- Job: the strip on which a robot mop's removable dirty water box slides in and comes to rest.
- Datum: its seat, the tops of two round bosses 8.3 mm across, which stand round the screw holes in the robot's plastic underside. Between them the floor slopes across the strip. At the front it lies up to 1.7 mm below the datum; at the rear, where it would rise above, it is cut down to the datum in a round-ended outline 7.6 mm wide and 67.6 mm long.
- The box's flat bottom must run 4.8 mm above the datum, 1 mm clear of the floor's rim.
- The seat has two 2.6 mm holes on its long axis, 60 mm apart. They are open from below, and the floor there is 1.8 mm thick.
- Nothing may stand above the running face.
- Load: the full box, about 2.5 N, and up to 30 N when a hand pushes down on it.
- Wet, with grit and detergent.
- 300,000 a year.

The seat and the running height fix the outside: a round-ended strip 67 × 7 mm and 4.8 mm high, with 0.3 mm of play all round. What is left to settle is its top edge, how to hold it and how to mould it.

I injection mould it in ABS, which takes thread-forming screws and isn't harmed by water. Two 2.2 × 5 mm screws come up through the floor. Their heads sit 1.8 mm below the datum, so the tips end 3.2 mm above it, 1.6 mm under the running face. Screws of 6.5 mm would end just 0.1 mm under it, and as their length may be 0.8 mm over, some would stand up to 0.7 mm above the face. The holes are 1.7 mm and go right through, so that no tip can bottom in them.

A solid bar 4.8 mm thick would sink on its top face, the one that has to be flat. So a pocket 50 × 3.6 mm is cored from below between the screws. It leaves a 1.6 mm roof, sides of 1.7 mm, and 1.3 mm between its upper corners and the bevel on the strip's top edge. The strip spans 60 mm between its bosses. With all 30 N in the middle, the moment is 30 × 60 / 4 = 450 N mm. The cored and bevelled section has a modulus of about 14 mm³, which makes 32 MPa, and ABS yields at about 40 MPa. So it holds, and the full box's 2.5 N bends it by only 0.1 mm.

The box comes in from the rear, across the strip, and can lie on the floor's rim, 1 mm below the running face. Its front edge would then run against a square rear edge and stop. So the top edge has a bevel of 1.5 mm at 45°, which starts 0.5 mm below the rim and lifts the box onto the strip. The bevel runs on round both ends, or the box would still butt where they begin. It runs along the front too, so the strip works whichever way round it is fitted. That leaves a running face of 64 × 4 mm. The mould parts at the bevel's foot, which keeps the flash of that line 1.5 mm below that face. The pins for the screw holes must end flat against the mould half that forms the face, so that any flash there lies level with it and not above.

The model, in build123d:

```python
"""Box runner, drawn where it lies in the robot: the datum is z = 15.2, the running face z = 20, the strip's middle x = 0, y = 146. The rear is +y."""

from math import acos, atan2, cos, degrees, dist, radians, sin, tan
from build123d import *

def polar(length, angle, at=(0, 0)):
    return at[0] + length * cos(radians(angle)), at[1] + length * sin(radians(angle))


def bearing_of(a, b):
    return degrees(atan2(b[1] - a[1], b[0] - a[0]))


def both(*places):
    return [(side * x, y) for x, y in places for side in SIDES]


SIDES = (1, -1)  # left, right
THIN = 1.6
DRAFT = 0.6
SMALL_PILOT = 1.7
RUNNER_SCREWS = both((30, 146))
RUNNER_FOOT = 15.2
BOX_Z = (20, 62)
PLANES = {"x": Plane.YZ, "y": Plane.XZ, "z": Plane.XY}


def disc(d, at=(0, 0)):
    return Face(Wire.make_circle(d / 2)).moved(Location(tuple(at)))


def discs(d, places):
    return [disc(d, at) for at in places]


def outline(*corners):
    """A closed sketch through corners (u, v), or (u, v, radius) where they are rounded."""
    runs = []
    for before, corner, after in zip(corners[-1:] + corners[:-1], corners, corners[1:] + corners[:1]):
        at = Vector(corner[:2])
        if len(corner) < 3 or not corner[2]:
            runs.append([at])
            continue
        back, on = (Vector(before[:2]) - at).normalized(), (Vector(after[:2]) - at).normalized()
        half, radius = radians(back.get_angle(on)) / 2, corner[2]
        runs.append([at + back * radius / tan(half), at + (back + on).normalized() * (radius / sin(half) - radius), at + on * radius / tan(half)])
    edges = []
    for run, following in zip(runs, runs[1:] + runs[:1]):
        if len(run) == 3:
            edges.append(Edge.make_three_point_arc(*run))
        if (following[0] - run[-1]).length > 1e-5:
            edges.append(Edge.make_line(run[-1], following[0]))
    face = Face(Wire(edges))
    return face if face.normal_at().Z > 0 else -face


def rect(u0, u1, v0, v1, r=0, grow=0):
    u0, u1, v0, v1 = min(u0, u1) - grow, max(u0, u1) + grow, min(v0, v1) - grow, max(v0, v1) + grow
    return outline((u0, v0, r), (u1, v0, r), (u1, v1, r), (u0, v1, r))


def belt(*wheels, grow=0):
    """The outline drawn tight round circles (centre, radius), listed counter-clockwise."""
    wheels = [(at, r + grow) for at, r in wheels]
    leave = [bearing_of(a, b) - degrees(acos((ra - rb) / dist(a, b))) for (a, ra), (b, rb) in zip(wheels, wheels[1:] + wheels[:1])]
    edges = []
    for k, (at, r) in enumerate(wheels):
        start, (to, next_r) = leave[k - 1], wheels[(k + 1) % len(wheels)]
        edges.append(Edge.make_three_point_arc(polar(r, start, at), polar(r, start + (leave[k] - start) % 360 / 2, at), polar(r, leave[k], at)))
        edges.append(Edge.make_line(polar(r, leave[k], at), polar(next_r, leave[k], to)))
    return Face(Wire(edges))


def slot(a, b, d):
    return belt((a, d / 2), (b, d / 2))


def prisms(sketch, start, end, draft=DRAFT, along="z"):
    """The sketch, true at start, extruded to end; from 3 mm on it narrows by the draft. Along x it is drawn in (y, z), along y in (x, z)."""
    sign, solids = -1 if along == "y" else 1, []
    way = Vector(0, 0, sign * (end - start))
    for face in [f for s in (sketch if isinstance(sketch, list) else [sketch]) for f in s.faces()]:
        solid = Solid.extrude(face.moved(Location((0, 0, sign * start))), way)
        if draft and (way.length > 3 or draft != DRAFT):
            solid = solid.draft([f for f in solid.faces() if abs(f.normal_at().Z) < 0.5], Plane((0, 0, sign * start), z_dir=way), draft)
        solids.append(solid.moved(PLANES[along].location))
    return solids


def pad(sketch, start, end, draft=DRAFT, along="z"):
    add(prisms(sketch, start, end, draft, along))


def pocket(sketch, start, end, draft=DRAFT, along="z"):
    add(prisms(sketch, start, end, draft, along), mode=Mode.SUBTRACT)


def holes(d, places, start, end, along="z"):
    pocket(discs(d, places), start, end, 0, along)


with BuildPart() as part:
    pad(slot(*RUNNER_SCREWS, 7), BOX_Z[0], RUNNER_FOOT)
    chamfer(part.edges().group_by(Axis.Z)[-1], 1.5)  # lifts the box onto the strip, whichever way round the strip is fitted
    pocket(rect(-25, 25, 144.2, 147.8, 1), RUNNER_FOOT, BOX_Z[0] - THIN)
    holes(SMALL_PILOT, RUNNER_SCREWS, RUNNER_FOOT, BOX_Z[0])

result = part.part
```
